We need the lower shell of a heating and cooling block that stands on a shaker's platform; it is also what the user lifts, about 12 N with full tubes. Heights are from the platform. A heat sink of 132 x 126 mm has its top at 13 mm, with four seats at 99 x 111 mm, 6.8 mm wide and 2 deep, for fixing from below with 2.9 mm tapping screws. M4 x 28 thumb screws at 119 x 106 mm pass through this part and the sink and reach 6 mm into the platform. Each presses with up to 400 N under an 8.5 mm neck. A cover rises through the top, 91 mm square, and is bonded on by a 98 mm square flange whose upper face is at 50.5 mm. Cooling air must get in and out at the bottom, left and right, and a plug with fingers needs 56 mm at the rear. Moulds open straight, for 600 a year.

Skirt, deck and collar form one PC-ABS moulding with 2.5 mm walls, flame-rated because it encloses a heater. Walls and bosses draft along one pull.

The thumb screw sets the deck: 28 − 6 puts its surface 22 mm above the platform. The skirt is 15 mm high, so 7 mm stay open below for air. A notch 56 mm wide and 9 high lets the plug in and marks the rear.

Under each thumb screw a 9 mm boss runs down to the sink, so the clamp force doesn't bend the deck. The pressure is highest under the screw's neck, where 400 N rest on 41 mm², or 10 MPa. That will relax somewhat when warm, and the screws then need another turn.

Four longer bosses, 6.4 mm wide, drop into the sink's seats and locate the shell. Their 2.3 mm pilots are 9 mm deep. The collar rises 31 mm and ends in an inward rim with a 92.5 mm opening, under which the flange is bonded.

The model, in CadQuery:

```python
"""Housing. Here z = 0 is the skirt's lower edge, 7 mm above the shaker's platform."""

import cadquery as cq

SINK_H = 13
BAY_W = 56
FIX_PITCH = (99, 111)
SEAT_DEPTH = 2
SKIRT_GAP = 7  # cooling air leaves under the skirt
PLUG_NOTCH_H, PLUG_NOTCH_R = 9, 3  # BAY_W wide, for the plug with fingers; it also marks the rear
SKIRT, SKIRT_R, SKIRT_DRAFT, DECK_EDGE_R = (152, 149, 15), 10, 6, 2.5
COLLAR_W, COLLAR_H, COLLAR_R, COLLAR_EDGE_R, COLLAR_ROOT_R = 104.5, 31, 8, 2, 1.5
OPENING_W, OPENING_R, OPENING_EDGE_R = 92.5, 4.5, 0.8
WALL, DRAFT, ROOT_R = 2.5, 1, 0.6
MOUNT_PITCH, MOUNT_HOLE_D, MOUNT_BOSS_D = (119, 106), 4.5, 9
FIX_BOSS_D, PILOT_D, PILOT_DEPTH = 6.4, 2.3, 9


def corners(pitch):
    """Front left, front right, rear left, rear right."""
    return [(i * pitch[0] / 2, j * pitch[1] / 2) for j in (-1, 1) for i in (-1, 1)]


def level(z):
    """The horizontal workplane at height z."""
    return cq.Workplane("XY", origin=(0, 0, z))


def rounded_rect(width, depth, radius):
    return cq.Sketch().rect(width, depth).vertices().fillet(radius)


def rim(width, z):
    """Selects the edges at height z that lie within a centred square."""
    half = width / 2 + 1
    return cq.selectors.BoxSelector(
        (-half, -half, z - 0.1), (half, half, z + 0.1), boundingbox=True
    )


def housing_form(inset=0):
    """Skirt and collar as one solid; with the wall as inset, the room inside them."""
    deck = SKIRT[2] - inset
    collar_w = COLLAR_W - 2 * inset
    return (
        cq.Workplane("XY")
        .placeSketch(rounded_rect(SKIRT[0] - 2 * inset, SKIRT[1] - 2 * inset, SKIRT_R - inset))
        .extrude(deck, taper=SKIRT_DRAFT)
        .faces(">Z")
        .edges()
        .fillet(max(DECK_EDGE_R - inset, ROOT_R))
        .copyWorkplane(level(deck))
        .placeSketch(rounded_rect(collar_w, collar_w, COLLAR_R - inset))
        .extrude(COLLAR_H, taper=DRAFT)
        .edges(rim(collar_w, deck))
        .fillet(COLLAR_ROOT_R + inset)
        .faces(">Z")
        .edges()
        .fillet(max(COLLAR_EDGE_R - inset, ROOT_R))
    )


def plug_notch():
    """The way through the skirt for the shaker's plug."""
    profile = (
        cq.Sketch()
        .trapezoid(BAY_W, PLUG_NOTCH_H, 90 - SKIRT_DRAFT)
        .vertices(">Y")
        .fillet(PLUG_NOTCH_R)
    )
    return (
        cq.Workplane("XZ", origin=(0, SKIRT[1] / 2, PLUG_NOTCH_H / 2))
        .placeSketch(profile)
        .extrude(2 * WALL)
    )


ceiling, seat = SKIRT[2] - WALL, SINK_H - SKIRT_GAP
housing = (
    housing_form()
    .cut(housing_form(WALL))
    .cut(plug_notch())
    .cut(
        level(ceiling + COLLAR_H)
        .placeSketch(rounded_rect(OPENING_W, OPENING_W, OPENING_R))
        .extrude(WALL, taper=-DRAFT)
    )
    .edges(rim(OPENING_W, SKIRT[2] + COLLAR_H))
    .fillet(OPENING_EDGE_R)
)

# Bosses that the knurled screws press on the sink
housing = (
    housing.copyWorkplane(level(seat))
    .pushPoints(corners(MOUNT_PITCH))
    .circle(MOUNT_BOSS_D / 2)
    .extrude(ceiling - seat + 0.5, taper=-DRAFT)
    .copyWorkplane(level(SKIRT[2]))
    .pushPoints(corners(MOUNT_PITCH))
    .hole(MOUNT_HOLE_D, SKIRT[2] - seat)
)

# Screw bosses, which locate in the sink's seats
housing = (
    housing.copyWorkplane(level(seat - SEAT_DEPTH))
    .pushPoints(corners(FIX_PITCH))
    .circle(FIX_BOSS_D / 2)
    .extrude(ceiling - seat + SEAT_DEPTH + 0.5, taper=-DRAFT)
    .copyWorkplane(level(seat - SEAT_DEPTH))
    .pushPoints(corners(FIX_PITCH))
    .circle(PILOT_D / 2)
    .cutBlind(PILOT_DEPTH)
)

result = (
    housing.edges("%CIRCLE")
    .filter(lambda edge: edge.IsClosed() and abs(edge.Center().z - ceiling) < 0.01)
    .fillet(ROOT_R)
)
```
